Beside a work table sits a small clamp, and this part carries it. Datum: top of the table's edge, x outward, y = 0 at the clamp's middle, in mm.

- Table: plate 6 thick, with holes for sunk M4 screws from above at x = -11, y = ±18.
- A guide plate slides on top, level with the table. It needs M5 threads at (22, 19), (13, -5) and (55, -8).
- Clamping: a stud at (13, -5) pulls up with 600 N; the guide plate pushes down with 245 N at x = 37; the other 355 N press the work on the table at x = -3.5.
- The clamp must stay level with the table when that is adjusted.
- Room: a floor 16 below the table's top, a bar at x = 68.
- One per machine, 100 a year.

If the base stood on the floor, levelling the table would leave a step, and the clamp would bend floor and table towards each other. So it hangs from the table: an 8 mm tongue reaches 30 mm under the plate, and two M4 screws hold it.

The forces then almost cancel. The base is pulled up with 600 - 245 = 355 N, which presses the tongue against the table, so the screws only locate it. At the root of the tongue 245 × 36 - 600 × 12 leaves 1.6 N m, or 3 MPa in a section 54 by 8 mm.

The body is 61 by 54 mm and 14 mm high, the tongue plus the table's thickness, so the tops are level. It stays 2 mm clear of the floor and 1 mm from the table's edge.

I mill it from an aluminium block. The top and the step are cut in one set-up, because their difference sets the level.

The model, in CadQuery:

```python
"""Right clamp base. The origin is under the middle of the body, on its underside: the table (BED) has its edge at x = -31.5 and its top at z = 14."""

import cadquery as cq

BED_X = (-156, 168)
BED_T = 6
CLAMP_BASE_X, CLAMP_BASE_Y = (169, 230), (-62, -8)
CLAMP_BASE_H, TONGUE_LAP = 14, 30  # the base hangs clear of the floor, on a tongue that reaches so far under the table
TONGUE_SCREW_IN = 11
TONGUE_SCREW_PITCH = 36
GUIDE_XY, GRIP_XY, KNOB_XY = (190, -16), (181, -40), (223, -43)

CLAMP_BASE_XY = (sum(CLAMP_BASE_X) / 2, sum(CLAMP_BASE_Y) / 2)
TONGUE_TIP = BED_X[1] - TONGUE_LAP
TONGUE_SCREWS = [(BED_X[1] - TONGUE_SCREW_IN, CLAMP_BASE_XY[1] + j * TONGUE_SCREW_PITCH / 2) for j in (-1, 1)]


def on_clamp(*points):
    return [(x - CLAMP_BASE_XY[0], y - CLAMP_BASE_XY[1]) for x, y in points]


TONGUE_T = CLAMP_BASE_H - BED_T
CLAMP_SCREWS = [GUIDE_XY, GRIP_XY, KNOB_XY]

length, width = CLAMP_BASE_X[1] - CLAMP_BASE_X[0], CLAMP_BASE_Y[1] - CLAMP_BASE_Y[0]
reach = CLAMP_BASE_XY[0] - TONGUE_TIP

tongue = (
    cq.Workplane("XY")
    .box(reach, width, TONGUE_T, centered=(True, True, False))
    .translate((-reach / 2, 0, 0))
)

base = (
    cq.Workplane("XY")
    .box(length, width, CLAMP_BASE_H, centered=(True, True, False))
    .union(tongue)
    .faces(">Z")
    .workplane(origin=(0, 0, 0))
    .pushPoints(on_clamp(*TONGUE_SCREWS))
    .hole(4)  # tapped through
    .faces(">Z")
    .workplane(origin=(0, 0, 0))
    .pushPoints(on_clamp(*CLAMP_SCREWS))
    .hole(5)  # tapped through
)

result = base
```
